- Service cover at the back of a robot's elbow. Behind it lie a motor's rear end and four cable couplers.
- Datum: the elbow's joint axis; y across the arm from its middle, z up. The rim is a flat, upright face.
- Rim: y −78 to 78, z 104 to 227, corners R12, with the two upper corners cut off at 45°.
- M5 threads at (±70, 114) and (±70, 193).
- The motor's end is Ø48, centred at y 0, z 178.5. It stands 10.8 mm out of the rim and can be shifted 4 mm up or down.
- A gasket holds the cover 1 mm off.
- It meets grit, mist and the odd knock, and a fitter takes it off for belt and cable work.
- 150 per year.

The motor's end sets the depth. It stands 10.8 mm out; with 1 mm of gasket and a 4.5 mm wall, a cover 16 mm deep leaves 1.7 mm over it. The motor only shifts sideways to that gap, so this is enough.

A flat lid would need a hole or a spacer, and a pressed pan a tool that 150 a year don't repay. It is therefore a sand casting in A356, milled on the rim and at the screws.

A 5 mm skirt follows the housing's outline. Above it the sides lean in by 9 mm, which lets the pattern draw and keeps edges away from passing castings. Inside, the top still leaves about 10 mm beside the motor at the end of its shift.

The four M5 heads sit 6 mm above the rim in hollows open to the sides, so a straight key reaches them from behind.

The part in build123d (millimetres):

```python
"""Rear cover, laid flat: x and y are the brief's y and z. z = 0 is the cover's rim, and z points out of the elbow, to the rear."""

import math
from typing import NamedTuple
from build123d import *

X = Vector(1, 0, 0)
Z = Vector(0, 0, 1)
DRAFT = math.tan(math.radians(1.2))
STOCK = 2  # on the faces of castings that are machined
PRINT = 25  # how far a core stands out into the mould
COVER_WALL = 4.5
LEAD_IN = 0.6
RIM_INSET = 7  # how far a screw's hollow is drawn out toward the edge
CUTTER_R = 31.5  # corners that the face mill leaves
PITCH = {3: 0.5, 4: 0.7, 5: 0.8, 6: 1, 8: 1.25, 10: 1.5, 12: 1.75}
TAP_DRILL = {3: 2.5, 4: 3.3, 5: 4.2, 6: 5, 8: 6.8, 10: 8.5, 12: 10.2}
CLEARANCE = {3: 3.4, 4: 4.5, 5: 5.5, 6: 6.6, 8: 9, 10: 11, 12: 13.5}
PEAR = [(38, 18, 40), (-8, 12, 85), (-2, -12, 95), (-62, -162, -62), (40, -126, 38)]
PEAR_SCREWS = [(21, 84), (71, 3), (-90, -6), (-39, -92)]
COVER_BEVEL, COVER_SKIRT, SHOULDER_SKIRT, SCREW_SEAT = 25, 5, 25, 6
FLUTE_R = 7.5
LOBES = [(14, -66, 40), (0, 0, 83), (32, 14, 54), (-6, 51, 50), (-51, 113, -25), (-112, 75, 36), (-111, -13, -23), (-28, -27, 59)]
LOBE_SCREWS = [(31, 72), (61, -45), (-37, -80), (-121, 47)]
LOBE_CREASES, CREASE_R, CREASE_DEPTH = [(-3, 100), (82, -11), (48, -86), (-2, -102), (-72, -67), (-109, 20), (-93, 104)], 20, 2.5  # hollows in the cover's bevel, where its lobes run into its round
REAR_OUTLINE = [(-66, 116, 12), (66, 116, 12), (66, 198, 12), (49, 215, 12), (-49, 215, 12), (-66, 198, 12)]
REAR_SCREWS, REAR_DEPTH, REAR_BEVEL = [(y, z) for y in (-70, 70) for z in (114, 193)], 16, 9


def frame(origin, z_dir, x_dir=X):
    return Plane(origin=origin, x_dir=x_dir, z_dir=z_dir)


def on(plane, points, z=0):
    return [plane.from_local_coords((x, y, z)) for x, y in points]


def polar(radius, angle):
    return radius * math.cos(math.radians(angle)), radius * math.sin(math.radians(angle))


def corners(width, height, at=(0, 0)):
    return [(at[0] + a * width / 2, at[1] + b * height / 2) for a, b in ((-1, -1), (1, -1), (1, 1), (-1, 1))]


def rounded(width, height, radius, at=(0, 0)):
    return [(x, y, radius) for x, y in corners(width - 2 * radius, height - 2 * radius, at)]


def contour(circles, inset=0):
    """The outline that a belt takes round the circles, moved inward by inset."""
    wheels = [(Vector(x, y), r - inset) for x, y, r in circles]
    if len(wheels) == 1:
        return Wire.make_circle(wheels[0][1], Plane(wheels[0][0]))
    spans = list(zip(wheels, wheels[1:] + wheels[:1]))
    normals = [math.degrees(math.atan2((q - p).Y, (q - p).X) - math.acos((r - s) / (q - p).length)) for (p, r), (q, s) in spans]
    edges = []
    for k, ((p, r), (q, s)) in enumerate(spans):
        come, go = normals[k - 1], normals[k]
        sweep = (go - come) % 360 if r > 0 else -((come - go) % 360)
        if 1e-6 < abs(sweep) < 359.999:
            edges.append(Edge.make_three_point_arc(*(p + Vector(polar(r, come + sweep * t)) for t in (0, 0.5, 1))))
        edges.append(Edge.make_line(p + Vector(polar(r, go)), q + Vector(polar(s, go))))
    return Wire(edges)


def tapered(plane, circles, *levels):
    """A ruled body through one outline at several (height, inset); a level may bring its own outline."""
    return Solid.make_loft([plane.offset(h) * contour(own[0] if own else circles, inset) for h, inset, *own in levels], ruled=True)


def rod(at, axis, d, length, taper=0):
    """A boss, core or drill from a point along an axis."""
    plane = Plane(origin=at, z_dir=axis)
    return Solid.make_cone(d / 2, d / 2 - taper * length, length, plane) if taper else Solid.make_cylinder(d / 2, length, plane)


def lathe(points, plane=Plane.XY):
    """A body of revolution about the plane's z, from (radius, z)."""
    return plane * Solid.revolve(Face(Wire.make_polygon([(r, 0, z) for r, z, *_ in points])), 360, Axis.Z)


class Cut(NamedTuple):
    """One machined feature. axis points out of the work, toward the spindle."""
    kind: str
    name: str
    at: list
    axis: Vector
    size: object
    depth: float
    more: object = None


def faced(name, plane, width, height, rise=6, radius=CUTTER_R):
    return Cut("face", name, [plane.origin], plane.z_dir, (width, height, radius), rise, plane)


def drilled(name, at, axis, d, depth):
    return Cut("drill", name, at, axis, d, depth)


def spotted(name, at, axis, d, rise):
    """A flat seat for a head, at the given points, open for rise above them."""
    return Cut("spot", name, at, axis, d, rise)


def pilot_of(cut):
    """Diameter and full depth of the drill that makes or opens a hole."""
    if cut.kind == "tap":
        return TAP_DRILL[cut.size], cut.depth + 2 * PITCH[cut.size]
    return (round(cut.size - 0.2, 1), cut.depth + 1) if cut.kind == "ream" else (cut.size, cut.depth)


POINT, JIG_POINT = (math.tan(math.radians(90 - angle / 2)) for angle in (140, 118))  # height of a drill's point, by its radius: on the mill and on the drill press


def cutter(cut):
    """The room that a machined feature takes, as solids."""
    if cut.kind == "face":
        return [Solid.extrude(cut.more * Face(contour(rounded(*cut.size))), cut.axis * cut.depth)]
    r = cut.size / 2
    if cut.kind == "notch":
        return [Solid.extrude(frame(cut.at[0], cut.axis, cut.more) * Face(contour([(0, 0, r), (cut.size, 0, r)])), -cut.axis * cut.depth)]
    if cut.kind == "step":
        section = [(r, -cut.depth), (cut.more / 2, -cut.depth), (cut.more / 2, 0), (r, 0)]
    elif cut.kind == "spot":
        section = [(0, 0), (r, 0), (r, cut.depth), (0, cut.depth)]
    elif cut.kind in ("bore", "back"):
        section = [(0, -cut.depth), (r, -cut.depth), (r, 0), (0, 0)]
    elif cut.kind == "entry":
        section = [(0, 0), (r + cut.depth, 0), (r, cut.depth), (0, cut.depth)]
    elif cut.kind == "seat":
        section = [(0, -cut.depth), (r, -cut.depth), (r, -LEAD_IN), (r + LEAD_IN, 0), (0, 0)]
    else:
        d, depth = pilot_of(cut)
        step = [(d / 2, -cut.depth), (r, -cut.depth)] if cut.kind != "drill" else []
        section = [(0, -depth - d / 2 * (cut.more or POINT)), (d / 2, -depth), *step, (r, 0), (0, 0)]
    return [lathe(section, Plane(origin=p, z_dir=cut.axis)) for p in cut.at]


def machine(cuts):
    """Takes the features from the part that is being built."""
    for cut in cuts:
        if cut.kind == "face":
            add(cutter(cut), mode=Mode.SUBTRACT)
    for kinds in (("bore", "seat", "step", "back"), ("spot", "notch", "entry"), ("drill", "ream", "tap")):
        if rooms := [room for cut in cuts if cut.kind in kinds for room in cutter(cut)]:
            add(rooms, mode=Mode.SUBTRACT)


def scallops(outline, screws, floor, top):
    """A hollow in the bevel for each screw's head, open to the edge."""
    edge = contour(outline)
    ways = [(edge.closest_points(Vertex(x, y, 0))[0] - Vector(x, y)).normalized() * RIM_INSET for x, y in screws]
    return [tapered(Plane.XY, [(x, y, FLUTE_R), (x + way.X, y + way.Y, FLUTE_R)], (floor, 0), (top, (floor - top) * DRAFT)) for (x, y), way in zip(screws, ways)]


def creased(outline, creases, depth, bevel, skirt, wall=0):
    """A shallow hollow up the bevel from each of those places on the edge."""
    edge, hollows = contour(outline), []
    for x, y in creases:
        foot = edge.closest_points(Vertex(x, y, 0))[0]
        inward = contour(outline, bevel).closest_points(Vertex(foot))[0] - foot
        slope = inward + Z * (depth - skirt)
        lift = slope.cross(Z.cross(inward)).normalized() * (CREASE_R - CREASE_DEPTH)
        hollows.append(rod(foot + Z * skirt + lift - slope / 2, slope, 2 * (CREASE_R + wall), 2 * slope.length))
    return hollows


def cover_body(outline, screws, depth, bevel, skirt, creases=()):
    """A pan with a skirt and a broad bevel, its rim on z = 0."""
    with BuildPart() as cover:
        add(tapered(Plane.XY, outline, (-STOCK, 0), (skirt, 0.1 + skirt * DRAFT), (depth, bevel)))
        fillet(cover.edges().group_by(Axis.Z)[-1], 3)
        add(scallops(outline, screws, SCREW_SEAT + STOCK, depth + 1) + creased(outline, creases, depth, bevel, skirt), mode=Mode.SUBTRACT)
    return cover.part


def cover_room(outline, screws, depth, bevel, skirt, creases=()):
    slope = bevel / (depth - skirt)
    inset = COVER_WALL * math.hypot(1, slope)
    with BuildPart() as room:
        add(tapered(Plane.XY, outline, (-PRINT / 2, inset), (skirt + 1, inset + 0.9), (depth - COVER_WALL, inset + slope * (depth - COVER_WALL - skirt))))
        fillet(room.edges().group_by(Axis.Z)[-1], 2.5)
        add([rod((x, y, -PRINT / 2), Z, 2 * FLUTE_R + 7, depth + PRINT, -DRAFT) for x, y in screws] + creased(outline, creases, depth, bevel, skirt, COVER_WALL), mode=Mode.SUBTRACT)
    return room.part


def cover_cuts(outline, screws):
    box = contour(outline).bounding_box()
    return [faced("rim", frame(box.center(), -Z), box.size.X + 24, box.size.Y + 24),
            drilled("screw holes", on(Plane.XY, screws), -Z, CLEARANCE[5], SCREW_SEAT + 3),
            spotted("screw seats", on(Plane.XY, screws, SCREW_SEAT), Z, 11, 3)]


COVERS = {  # outline, screws, depth, bevel, skirt, creases
    "Shoulder cover": (PEAR, PEAR_SCREWS, SHOULDER_SKIRT + COVER_BEVEL, COVER_BEVEL, SHOULDER_SKIRT),
    "Elbow cover": (LOBES, LOBE_SCREWS, COVER_SKIRT + COVER_BEVEL, COVER_BEVEL, COVER_SKIRT, LOBE_CREASES),
    "Rear cover": (REAR_OUTLINE, REAR_SCREWS, REAR_DEPTH, REAR_BEVEL, COVER_SKIRT),
}


def bevelled_cover(*sizes):
    with BuildPart() as cover:
        add(cover_body(*sizes))
        add(cover_room(*sizes), mode=Mode.SUBTRACT)
        machine(cover_cuts(*sizes[:2]))
    return cover.part


result = bevelled_cover(*COVERS['Rear cover'])
```
